- Closes the round opening in the shoulder hub of a robot's lower arm. Behind it are the arm's main screws, so it must come off for service.
- Hub: a flat machined ring, open to 236 mm and about 270 mm across outside, with six M5 threads on a 250 mm circle.
- A cable bundle (16, 10 and 8 mm) enters on the hub's axis through a split rubber grommet. The grommet snaps into a 38 mm hole and grips a wall of 3 mm.
- Load: the bundle's tugging as the shoulder turns.
- Dust and splashes, IP54.
- 800 are needed each year.

The grommet settles the thickness: its groove holds a 3 mm wall. A flat disc of that thickness also spans 236 mm without ribs, as it carries only the tug of the cables.

It is 268 mm across, just inside the hub's edge, and so overlaps the opening by 16 mm all round for sealing. The overlap alone doesn't reach IP54: in a dry joint, splashes can creep under the sheet between screws 125 mm apart. So the cover is set on a thin, unbroken bead of silicone sealant, laid on the 4 mm of ring between the opening and the screw holes, and renewed each time the cover has been off. Six 5.5 mm holes on the 250 mm circle take M5 screws, and the 38 mm hole lies in the middle.

Laser-cut S235 needs no tool of its own at 800 a year. In steel the disc weighs 1.3 kg; aluminium would save about 0.9 kg, but here, on the shoulder's own axis, weight adds almost no torque. With no threads to mask, it is tumbled and painted all over.

The part in OpenSCAD (millimetres):

```openscad
// Hub cover.

$fn = 96;

eps = 0.01;

M5_CLEARANCE = 5.5;

ENTRY_HOLE = 38;
COVER_SHEET = 3;

HUB_COVER = 268;
HUB_LID_SCREWS = 6;
HUB_LID_SCREW_CIRCLE = HUB_COVER - 18;

module hole(across) {
    translate([0, 0, -eps])
        cylinder(d = across, h = COVER_SHEET + 2 * eps);
}

// Set on an unbroken bead of silicone sealant, inside the screws
difference() {
    cylinder(d = HUB_COVER, h = COVER_SHEET, $fn = 360);

    for (k = [0 : HUB_LID_SCREWS - 1])
        rotate([0, 0, 360 * k / HUB_LID_SCREWS])
            translate([HUB_LID_SCREW_CIRCLE / 2, 0, 0])
                hole(M5_CLEARANCE);

    hole(ENTRY_HOLE);
}
```
